Two of these clamp a threaded M12 x 1 sensor housing in a 5 mm plate with a plain 12.5 mm hole, one from each side, and they must not work loose under 50 g shocks in coolant. A fitter tightens each with a 17 mm spanner to as much as 32 Nm, which makes a pull of 7 kN. The housing has 26.3 mm of full thread, of which 10 mm must stay free for adjustment, so each may be 5.65 mm thick at most; 400,000 are needed a year.

Shock is the hard part, so the nut grips the plate itself. One face carries 24 saw teeth, 0.6 mm high. Each has a ramp over 12° of the circle, which slides while tightening, and drops over 2.5°, which bites when the nut turns back. The tooth tips lie between 12.8 and 15.2 mm diameter, on the plate round its 12.5 mm hole.

Cutting such teeth into 400,000 nuts would be slow. Metal injection moulding in stainless 304 forms them in a straight pull, and the flat opposite face carries the nut through sintering. The thread is tapped afterwards, and its drill also removes the gate in the bore.

At 4.2 mm overall, about 2.7 turns of full thread remain between the countersinks. They offer some 89 mm² in shear, so 7 kN gives about 80 MPa. The hexagon is 17 mm across flats, its corners rounded 0.5 mm.

CAD program (build123d, mm):

```python
"""Lock nut."""

from math import radians, tan
from build123d import *

THREAD_D = 12
NUT_FLATS, NUT_H, NUT_CORNER_R = 17, 4.2, 0.5
NUT_FACE_D, NUT_SINK_D = 16, 12.5
FACE_CONE, TOOTH_CONE, SINK_CONE = 25, 15, 30
TEETH, TOOTH_H, TOOTH_ROOT_D, TOOTH_TIP_D, TOOTH_INNER_D = 24, 0.6, 16.2, 15.2, 12.8
TOOTH_RAMP, TOOTH_FLANK, TOOTH_PHASE = 12, 2.5, -4  # degrees round the axis; the steep flank bites against loosening
TOOTH_CROWN = 0.65  # share of its height that the rounded ramp has half way up


def section(*corners):
    """A half section to revolve about Z, from (diameter, z) corners."""
    with BuildSketch(Plane.XZ) as half:
        Polygon(*[(d / 2, z) for d, z in corners], align=None)
    return half.sketch


bore = THREAD_D

seat, reach, sink = NUT_H - TOOTH_H, 1.2 * NUT_FLATS, (NUT_SINK_D - bore) / 2 * tan(radians(SINK_CONE))
with BuildPart() as tooth:
    for r in (bore / 2 - 1, NUT_FLATS / 2):
        ramp, high = r * tan(radians(TOOTH_RAMP)), TOOTH_H * r / (NUT_SINK_D / 2)
        with BuildSketch(Plane.YZ.offset(r)):
            with BuildLine():
                ThreePointArc((0, seat), (-ramp / 2, seat + TOOTH_CROWN * high), (-ramp, seat + high))
                Polyline((-ramp, seat + high), (-r * tan(radians(TOOTH_RAMP + TOOTH_FLANK)), seat), (0, seat))
            make_face()
    loft()
with BuildPart() as nut:
    with BuildSketch():
        RegularPolygon(NUT_FLATS / 2, 6, major_radius=False)
        fillet(vertices(), NUT_CORNER_R)
    extrude(amount=seat)
    with PolarLocations(0, TEETH, TOOTH_PHASE):
        add(tooth.part)
    revolve(section(
        (NUT_SINK_D, 0), (NUT_FACE_D, 0), (reach, (reach - NUT_FACE_D) / 2 * tan(radians(FACE_CONE))),
        (reach, seat - (reach - TOOTH_ROOT_D) / 2 * tan(radians(TOOTH_CONE))), (TOOTH_ROOT_D, seat),
        (TOOTH_TIP_D, NUT_H), (TOOTH_INNER_D, NUT_H), (NUT_SINK_D, seat), (bore, seat - sink), (bore, sink)),
        Axis.Z, mode=Mode.INTERSECT)

result = nut.part
```
